A rotary table's air brake has two joined pistons on each of its two axes. This is the rear one, which adds force and carries the return springs.

- Datum: the fixed rear plate on which it rests; distances run forward.
- Cylinder: 172 mm bore up to a floor at 11.5 mm, then a 108 mm bore through that floor.
- Guide tube on the axis: 85.9 mm across.
- Spring disc: rear face at 20.5 mm, bore 87 mm; clamped between this piston and the front one.
- Air at up to 7 bar arrives round the 108 mm bore, behind the spring disc, and must get behind this piston. The room between piston and cylinder floor is vented.
- Return springs: 24 on a 140 mm circle, 11 mm across, 10 mm long when fitted, 66 N each, standing on the cylinder floor.
- Stroke: 0.6 mm.
- 600 a year.

At 7 bar this piston adds π/4 × (172² − 108²) × 0.7 = 9.9 kN. Inside 108 mm it gains nothing, as its sleeve covers area on which the air would push the front piston anyway. It is a disc 10 mm thick with a sleeve that passes through the cylinder floor and pushes the front piston. It is turned from C45, with both sealing diameters in one chucking because they slide in two bores at once.

The disc's front lies 1.5 mm from the cylinder floor, enough for the 0.6 mm stroke. Springs 10 mm long need more room than that, so they stand in 24 pockets 8.5 mm deep.

Air travels through the piston's own bore. At 87 mm it leaves about 0.5 mm round the guide tube. A notch 10 mm wide and 1 mm deep crosses each end: in front the clamped spring disc would otherwise shut the way in, and behind the piston rests flat on the plate.

Six M5 screws pull the front piston back with the springs' 1.6 kN. Both ends of their holes are at the same air pressure, so they need no seals. The heads are sunk 1.5 mm below the back.

The part in CadQuery (millimetres):

```python
"""Rear piston. Z runs forward; the rear plate's face, from which the brief measures, is at z = -61.5."""

import cadquery as cq

PISTON_PLAY = 0.12
SLIDING_GROOVE = 2.2
GROOVE_WIDTH = 3.15
O_RING_CONE, CONE_SLOPE = 0.7, 2  # a lead-in is twice as long as it rises
EDGE = 0.5
CYLINDER_TOP = -41
CYLINDER_FLOOR = -50
REAR_PISTON_D, REAR_PISTON_TOP, REAR_PISTON_BACK, SLEEVE_D, GUIDE_D = 172, -51.5, -61.5, 108, 86
SPRINGS = 24
SPRING_CIRCLE = 140
SPRING_FITTED = 10
GROOVE_Z = -57
AIR_NOTCH, AIR_NOTCH_DEPTH = (124, 10), 1  # across both ends of the rear piston

piston_r = (REAR_PISTON_D - PISTON_PLAY) / 2
sleeve_r = (SLEEVE_D - PISTON_PLAY) / 2
bore_r = (GUIDE_D + 1) / 2
groove_r = REAR_PISTON_D / 2 - SLIDING_GROOVE

# Half section, with a chamfer or a cone at each outer corner
piston = (
    cq.Workplane("XZ")
    .polyline([
        (bore_r + EDGE, REAR_PISTON_BACK),
        (piston_r - EDGE, REAR_PISTON_BACK),
        (piston_r, REAR_PISTON_BACK + EDGE),
        (piston_r, GROOVE_Z - GROOVE_WIDTH / 2),
        (groove_r, GROOVE_Z - GROOVE_WIDTH / 2),
        (groove_r, GROOVE_Z + GROOVE_WIDTH / 2),
        (piston_r, GROOVE_Z + GROOVE_WIDTH / 2),
        (piston_r, REAR_PISTON_TOP - EDGE),
        (piston_r - EDGE, REAR_PISTON_TOP),
        (sleeve_r, REAR_PISTON_TOP),
        (sleeve_r, CYLINDER_TOP - CONE_SLOPE * O_RING_CONE),
        (sleeve_r - O_RING_CONE, CYLINDER_TOP),
        (bore_r + EDGE, CYLINDER_TOP),
        (bore_r, CYLINDER_TOP - EDGE),
        (bore_r, REAR_PISTON_BACK + EDGE),
    ])
    .close()
    .revolve(360, (0, 0), (0, 1))
)

# Air notches
piston = (
    piston
    .faces(">Z").workplane(origin=(0, 0, CYLINDER_TOP))
    .slot2D(*AIR_NOTCH).cutBlind(-AIR_NOTCH_DEPTH)
    .faces("<Z").workplane(origin=(0, 0, REAR_PISTON_BACK))
    .slot2D(*AIR_NOTCH).cutBlind(-AIR_NOTCH_DEPTH)
)

# Screw holes, seated in the back
piston = (
    piston
    .faces("<Z").workplane(origin=(0, 0, REAR_PISTON_BACK))
    .polarArray(98 / 2, 30, 360, 6)
    .cboreHole(5.5, 9, 6.5)
)

# Spring pockets
piston = (
    piston
    .copyWorkplane(cq.Workplane("XY", origin=(0, 0, REAR_PISTON_TOP)))
    .polarArray(SPRING_CIRCLE / 2, 0, 360, SPRINGS)
    .hole(11.5, SPRING_FITTED + REAR_PISTON_TOP - CYLINDER_FLOOR)
)

result = piston
```
